The open top of an air cylinder in a robot's wrist needs a lid that can be taken out for service. The bore is 56 mm, and its mouth has a recess of 60.2 mm diameter, 3 deep. A flat plate is bolted across the top face and must lie flush on the wrist's body. Measured down from that face, the piston rises to 13.1 mm, and a side port opens at 13.5 mm. Pressure reaches 0.79 MPa. For 300 wrists a year we need 300 lids.

Pressure pushes the lid up with 0.79 x 2,463 = 1.9 kN. The plate above takes that, so the lid needs no screws to hold it, only a seal and a stop against falling in.

I turn it from 6061-T6 bar, 12 mm thick, and anodise it. That leaves 1.1 mm to the piston and keeps the port open. A 60 mm rim, 3 thick, rests in the recess, so the top is flush with the body. The part in the bore is 55.9 mm, a slip fit.

The groove is 4 mm wide with a 51 mm floor, for a 51 x 3 O-ring squeezed by 0.5 mm. It is centred 8 mm down, with 3 mm of metal above it and 2 mm below. A 0.5 mm chamfer at the lower edge helps the lid into the bore.

A plain lid couldn't be pulled out for service: its top is flush, the gap round the rim is only 0.1 mm, and the O-ring grips the bore. So it has a blind M5 hole in the middle of its top, with 6 mm of thread and drilled 8 mm deep, and a screw can draw it out. That leaves more than 2 mm of metal under the drill's tip.

The model, in CadQuery:

```python
"""Cylinder plug."""

import cadquery as cq

LEAD_IN = 0.5
BORE_D = 56
PLUG_T = 12
PLUG_RIM = (60, 3)
PISTON_SEAL = (51, 3, 4)
PULL_HOLE = (5, 4.2, 6, 8)  # M5 for the screw that draws the lid out: thread, core, threaded depth, drilled depth


def turned(profile):
    """A profile (radius, z) revolved about z."""
    return cq.Workplane("XZ").polyline(profile).close().revolve(360, (0, 0), (0, 1))


def groove(seal, z, r):
    """The corners of an O-ring's groove in a rising profile."""
    return [(r, z - seal[2] / 2), (seal[0] / 2, z - seal[2] / 2), (seal[0] / 2, z + seal[2] / 2), (r, z + seal[2] / 2)]


PLUG_R = BORE_D / 2 - 0.05
PLUG_SEAL_Z = -8

rim, under = PLUG_RIM[0] / 2, -PLUG_RIM[1]
plug = turned([
    (0, -PLUG_T),
    (PLUG_R - LEAD_IN, -PLUG_T),
    (PLUG_R, LEAD_IN - PLUG_T),
    *groove(PISTON_SEAL, PLUG_SEAL_Z, PLUG_R),
    (PLUG_R, under),
    (rim, under),
    (rim, 0),
    (0, 0),
])

d, core, depth, floor = PULL_HOLE
pull_hole = turned([
    (0, 0),
    (d / 2, 0),
    (d / 2, -depth),
    (core / 2, -depth),
    (core / 2, -floor),
    (0, -floor - 0.3 * core),
])  # blind, so that it can't leak

result = plug.cut(pull_hole)
```
